Each of four small mower blades swings freely on a pivot under a spinning disc, and that pivot is the part wanted here. The blade is 0.6 mm thick with a 6.3 mm hole. The disc holds a brass M4 insert whose lower face, a ring from 4.2 to 5.7 mm across, is the datum; it is plain for 1.8 mm, then threaded up to 6.8 mm, with free room above up to 13 mm. The blade runs with its upper side 0.5 mm below the datum.

The pivot circles at 74 mm radius and 3,000 rpm, so the blade pulls sideways with about 21 N. Owners change blades from below with one hand tool, in wet grass and dirt. That makes 32,000 a year, before spares.

The blade must stay free however hard the owner tightens the screw, so the pivot is a shoulder that seats on the brass insert. The shoulder is 6 mm across and 1.4 long. That leaves the 0.6 mm blade 0.8 mm of axial play, and 0.3 mm on the diameter, so dirt does not lock it.

The 10 mm head overlaps the hole by almost 2 mm all round and stands only 2.5 mm high. A 3 mm hex socket 1.8 deep takes the one key.

Above the shoulder a short neck of 3.5 mm lets the shoulder seat fully. The M4 thread runs on to 9.4 mm, past the whole threaded length of the insert.

The disc shakes, and a screw that works loose throws a blade. A nylon locking patch on the thread, from 3 to 6 mm above the shoulder, holds it. The model leaves the patch out, so the order for the screws must name it. The patch wears, so each new blade comes with a new screw.

At 32,000 a year it is headed cold from 304 wire with a rolled thread, which wastes almost no metal and does not rust.

The model, in FreeCAD:

```python
"""Blade screw, head down. z = 0 is the blade's underside; the datum, the insert's lower face, lies at z = 1.1."""

import math
import FreeCAD as App
import Part
from FreeCAD import Vector

PLATE_TOP = 7
TREAD_H = 1
LAWN = PLATE_TOP + TREAD_H  # the level that the drive wheels stand on; only DISC_Z - BLADE_Z shapes the screw
BLADE_Z = LAWN + 40
DISC_Z = 49.1


def ring_of(radius, count):
    turns = [math.radians(360 * k / count) for k in range(count)]
    return [(radius * math.cos(t), radius * math.sin(t)) for t in turns]


def turned(profile):
    """Revolves a profile of (radius, z) about z."""
    points = [Vector(r, 0, z) for r, z in profile]
    face = Part.Face(Part.makePolygon(points + points[:1]))
    return face.revolve(Vector(0, 0, 0), Vector(0, 0, 1), 360)


def hexagon(flats, z):
    points = [Vector(x, y, z) for x, y in ring_of(flats / math.sqrt(3), 6)]
    return Part.Face(Part.makePolygon(points + points[:1]))


BLADE_SCREW = [(0, -2.8), (4.6, -2.8), (5, -2.4), (5, -0.3), (3, -0.3), (3, DISC_Z - BLADE_Z), (1.77, DISC_Z - BLADE_Z), (1.77, 2), (2, 2), (2, 10.1), (1.6, 10.5), (0, 10.5)]
BLADE_SOCKET = (3, 1.8)

screw = turned(BLADE_SCREW)
socket = hexagon(BLADE_SOCKET[0], BLADE_SCREW[0][1]).extrude(Vector(0, 0, BLADE_SOCKET[1]))
screw = screw.cut(socket)

result = screw
Part.show(result)
```
